A resolver stator has to be turned to its exact angle in the rear of a motor and then locked there. This part locks it, and also carries two small cable sockets.

The resolver lies in a round recess 72 mm across. Its body is 48 mm in diameter and passes through the part; behind it is a 52.4 mm flange, standing 0.2 mm above the recess floor. Four M3 threads in that floor lie on a 61 mm circle at 45°.

Each socket has two round posts, 2.54 mm in diameter and 1.8 mm long, to be pressed in. With the resolver's centre as origin, they go at (29.5, 5.5) and (29.5, −0.5), and at (−29.5, 5.5) and (−29.5, −0.5). The posts must not touch the floor.

It is dry inside, at about 100 °C. The resolver passes no load beyond slight magnetic drag. Make 5,000 a year.

A flat ring does both jobs, so I stamp it from 2 mm C45 and zinc plate it.

The outside is 69 mm, which drops into the 72 mm recess with 1.5 mm all round. The bore is 48.6 mm: it clears the resolver's body by 0.3 mm and overlaps the flange by 1.9 mm.

Because the flange stands 0.2 mm proud, the plate bears on it at the bore and on the recess floor at the rim. The screws lie between these two lines, so tightening them presses on the flange. With them slack, the resolver turns freely to its angle. The four holes are 3.4 mm.

Four 2.5 mm holes take the socket posts with 0.04 mm of interference. The posts are shorter than the plate is thick, so they end inside it.

CAD program (CadQuery, mm):

```python
"""Resolver clamp plate."""

from math import cos, radians, sin
import cadquery as cq

RESOLVER_PLUG = (9, 6.5, 9, 5)
POST_D = 2.5
CLAMP_D, CLAMP_BORE, CLAMP_T, CLAMP_SCREW_CIRCLE = 69, 48.6, 2, 61
CUP_PLUG_R, RESOLVER_PLUG_ANGLE, BRAKE_PLUG_ANGLE, CUP_POSTS = 29.5, 180, 0, (1.5, 7.5)
CLEARANCE = {3: 3.4, 4: 4.5, 5: 5.5}


def turned(point, angle):
    c, s = cos(radians(angle)), sin(radians(angle))
    return point[0] * c - point[1] * s, point[0] * s + point[1] * c


CUP_POST_HOLES = [turned((CUP_PLUG_R, way * (RESOLVER_PLUG[2] - 2 - z)), angle) for angle, way in ((RESOLVER_PLUG_ANGLE, -1), (BRAKE_PLUG_ANGLE, 1)) for z in CUP_POSTS]

plate = (
    cq.Workplane("XY")
    .circle(CLAMP_D / 2)
    .circle(CLAMP_BORE / 2)
    .polarArray(CLAMP_SCREW_CIRCLE / 2, 45, 360, 4)
    .circle(CLEARANCE[3] / 2)
    .pushPoints(CUP_POST_HOLES)
    .circle(POST_D / 2)
    .extrude(CLAMP_T)
)

result = plate
```
